Between the sliding door and the service door at the front of a gear hobbing machine stands a post. Both doors shut on it, and it carries the sheet that parts the cutting room from the loader. Sixty a year, please.

Measure across from the sliding door's closing edge, to the right; back from the frame's front plane; up from the floor.
- The post stands on the sill at 940 mm and ends under the top rail at 2,468 mm. The door's beam meets its left side at 2,320 to 2,380 mm.
- The sliding door, 25 kg, strikes it with an edge that lies 20 to 62 mm back, its front corner rounded by 4 mm.
- The service door's free edge starts at 67 mm across and lies on the front.
- The parting sheet stands at 80 mm across and starts 28 mm back. M5 screws: 43 mm back, at 1,020, 1,487, 1,953 and 2,420 mm.
- The service door's bolt hardware takes M5 through the 2 mm front sheet: 43 mm across at 1,073 and 1,127 mm; 13 and 37 mm across at 2,360 mm.

Three sides of this post have work to do. The left one stops the sliding door, the front one backs the service door, and the right one holds the parting sheet. A closed section offers all three, so I take 80 x 60 x 5 mm hollow section in S235, sawn to 1,528 mm.

The 80 mm width runs from the sliding door's closing edge to the parting sheet. The service door overlaps its front by 13 mm. The rounded corner takes 10 mm of that, but the 3 mm left on the flat still closes that gap without a separate strip. Between its rounded corners, the 60 mm deep side still catches about 26 mm of the sliding door's edge.

Eight M5 holes are tapped into the wall: four on the right for the sheet, four in front for the bolt's keeper and switch. In 5 mm they hold by six turns. The thin front sheet alone would give 2.5, which is little for parts that are worked each time the door is opened.

Weight hardly counts: the whole door puts 245 N on about 1,240 mm².

The model, in build123d:

```python
"""Middle post.

x runs to the right, y back and z up from the floor. The sliding door's closing edge lies at x = 165, the frame's front plane at y = -688.
"""

from functools import cache
from typing import NamedTuple
from build123d import *

RIGHT = (1, 0, 0)
FRONT = (0, -1, 0)
REAR = (0, 1, 0)
UP = (0, 0, 1)
BOTH = (-1, 1)
CUT = Mode.SUBTRACT
X0, X1, Y0, Y1, ROOF = -1530, 760, -690, 980, 2510  # outside of the enclosure
SHEET = 2  # guards and cabinet; the inside bend radius is one thickness
BED_TOP = 600


def at(point, way=UP, x=None):
    """A place whose z runs along way."""
    return Plane(point, x or (REAR if way[0] in BOTH else RIGHT), way).location


def inset(pair, by):
    return pair[0] + by, pair[1] - by


def mid(pair):
    return (pair[0] + pair[1]) / 2


def row(first, last, count):
    return [first + (last - first) * k / (count - 1) for k in range(count)]


def block(xs, ys, zs, mode=Mode.ADD, r=0, along=Axis.Z):
    """A box between two values on each axis, its edges along one axis rounded by r."""
    with BuildPart(mode=Mode.PRIVATE) as box:
        with Locations((mid(xs), mid(ys), mid(zs))):
            Box(*(abs(b - a) for a, b in (xs, ys, zs)))
        if r:
            fillet(box.edges().filter_by(along), r)
    add(box.part, mode=mode)


def bores(holes):
    """Several holes at once, each (place, diameter, length) along the z of its place."""
    add([Solid.make_cylinder(d / 2, length, Plane(place)) for place, d, length in holes], mode=CUT)


def turned(profile, place=Location(), mode=Mode.ADD):
    """An outline of (radius, z), revolved about the z of place."""
    with BuildSketch(Plane(place * Plane.XZ.location), mode=Mode.PRIVATE) as half:
        Polygon(*profile, align=None)
    revolve(half.sketch, Axis(place), mode=mode)


def tube(xs, ys, zs, wall):
    """A length of rectangular hollow section, along its longest side."""
    sides = [xs, ys, zs]
    k = max(range(3), key=lambda i: sides[i][1] - sides[i][0])
    along = (Axis.X, Axis.Y, Axis.Z)[k]
    block(*sides, r=2 * wall, along=along)
    block(*(s if i == k else inset(s, wall) for i, s in enumerate(sides)), CUT, wall, along)


PITCH = {4: 0.7, 5: 0.8, 6: 1, 8: 1.25, 10: 1.5, 12: 1.75, 16: 2}
CLEARANCE = {4: 4.5, 5: 5.5, 6: 6.6, 8: 9, 10: 11, 12: 13.5, 16: 17.5}
COUNTERBORE = {4: 8, 5: 10, 6: 11, 8: 15, 10: 18, 12: 20, 16: 26}
CAP_HEAD = {4: (7, 3), 5: (8.5, 4), 6: (10, 5), 8: (13, 6), 10: (16, 8), 12: (18, 10), 16: (24, 14)}  # ISO 4762: diameter, key
BUTTON_HEAD = {4: (7.6, 2.5), 5: (9.5, 3), 6: (10.5, 4), 8: (14, 5)}  # ISO 7380


@cache
def make_screw(d, length, button):
    head, key = (BUTTON_HEAD if button else CAP_HEAD)[d]
    high = 0.55 * d if button else d
    crown = [(head / 2, 0.08 * d), (0.43 * head, 0.3 * d), (0.22 * head, high)] if button else [(head / 2, 0.9 * d), (head / 2 - 0.1 * d, d)]
    with BuildPart() as screw:
        turned([(0, -length), (0.4 * d, -length), (d / 2, 0.1 * d - length), (d / 2, 0), (head / 2, 0), *crown, (0, high)])
        with BuildSketch(Plane.XY.offset(high)):
            RegularPolygon(key / 2, 6, major_radius=False)
        extrude(amount=-0.55 * high, mode=CUT)
    return screw.part


class Screws(NamedTuple):
    d: int
    length: float
    grip: float  # from under the head to the tapped piece
    seats: list  # under the heads, z pointing out
    sink: float = 0  # depth of the counterbore
    button: bool = False
    frame: Location = Location()

    def name(self):
        return f"{'ISO7380' if self.button else 'ISO4762'} M{self.d}x{self.length}"

    def piece(self):
        return f"{'Button' if self.button else 'Cap'} screw M{self.d}x{self.length}"

    def tapped(self):
        """The depth of its holes in the tapped piece."""
        return self.length - self.grip + 3 * PITCH[self.d]

    def placed(self, place):
        return self._replace(seats=[place * seat for seat in self.seats])

    def copies(self):
        return [self.frame * seat * make_screw(self.d, self.length, self.button) for seat in self.seats]


def seats(way, xs, ys, zs):
    """Screw seats at every combination of the coordinates, each one number or several."""
    xs, ys, zs = (v if isinstance(v, (list, tuple)) else [v] for v in (xs, ys, zs))
    return [at((x, y, z), way) for x in xs for y in ys for z in zs]


def sheet_screws(places, grip=SHEET, d=5):
    """Button heads into tapped tube or sheet."""
    return Screws(d, next(n for n in (10, 16, 20, 30) if n >= grip + 1.2 * d), grip, places, button=True)


def clear(*patterns):
    bores([(seat * Pos(0, 0, -p.grip), CLEARANCE[p.d], p.grip) for p in patterns for seat in p.seats] + [(seat, COUNTERBORE[p.d], p.sink) for p in patterns if p.sink for seat in p.seats])


def tap(*patterns):
    bores([(seat * Pos(0, 0, -p.grip - p.tapped()), p.d, p.tapped()) for p in patterns for seat in p.seats])


def on_wall(point, out):
    return at(point, out, tuple(Vector(UP).cross(Vector(out))))


class Fitting(NamedTuple):
    places: list
    holes: list  # (x, y) of its screws
    grip: float = 3

    def screws(self):
        return sheet_screws([p * Pos(x, y, self.grip) for p in self.places for x, y in self.holes], self.grip)

    def own(self):
        return self._replace(places=[Location()]).screws()

    def copies(self, piece):
        return [p * piece for p in self.places]


FRAME_X, FRAME_Y, FRAME_Z = inset((X0, X1), SHEET), inset((Y0, Y1), SHEET), (410, ROOF - SHEET)
TUBE = 60
TUBE_NARROW = 40
TUBE_WALL = 5
LEFT_POSTS, RIGHT_POSTS = (FRAME_X[0], FRAME_X[0] + TUBE_NARROW), (FRAME_X[1] - TUBE_NARROW, FRAME_X[1])
FRONT_POSTS = (FRAME_Y[0], FRAME_Y[0] + TUBE)
TOP_RAILS = (FRAME_Z[1] - TUBE_NARROW, FRAME_Z[1])
LOW_RAILS = (BED_TOP, BED_TOP + TUBE)
FRONT_SILL = (880, 940)
MIDDLE_POST = (165, 245)
FRAME_SCREWS = Screws(10, 25, TUBE_WALL, seats(UP, (mid(LEFT_POSTS), mid(RIGHT_POSTS)), (-560, -200, 200, 480), BED_TOP + TUBE_WALL), TUBE - TUBE_WALL)  # on the lower wall, through a hole in the upper
PARTITION_X = MIDDLE_POST[1]
PARTITION_SCREWS = sheet_screws(seats(RIGHT, PARTITION_X + SHEET, -645, row(1020, 2420, 4)))


def frame_member(xs, ys, zs, *patterns):
    with BuildPart() as member:
        tube(xs, ys, zs, TUBE_WALL)
        if zs == LOW_RAILS:
            clear(FRAME_SCREWS)
        tap(*patterns)
    return member.part


LOW_BOLT_Z = 1100
BOLT_KEEPER = Fitting([on_wall((208, Y0, LOW_BOLT_Z), FRONT)], [(0, -27), (0, 27)])
BOLT_SWITCH = Fitting([on_wall((190, Y0, 2320), FRONT)], [(-12, 40), (12, 40)], 20)

result = frame_member(MIDDLE_POST, FRONT_POSTS, (FRONT_SILL[1], TOP_RAILS[0]), PARTITION_SCREWS, BOLT_SWITCH.screws(), BOLT_KEEPER.screws())
```
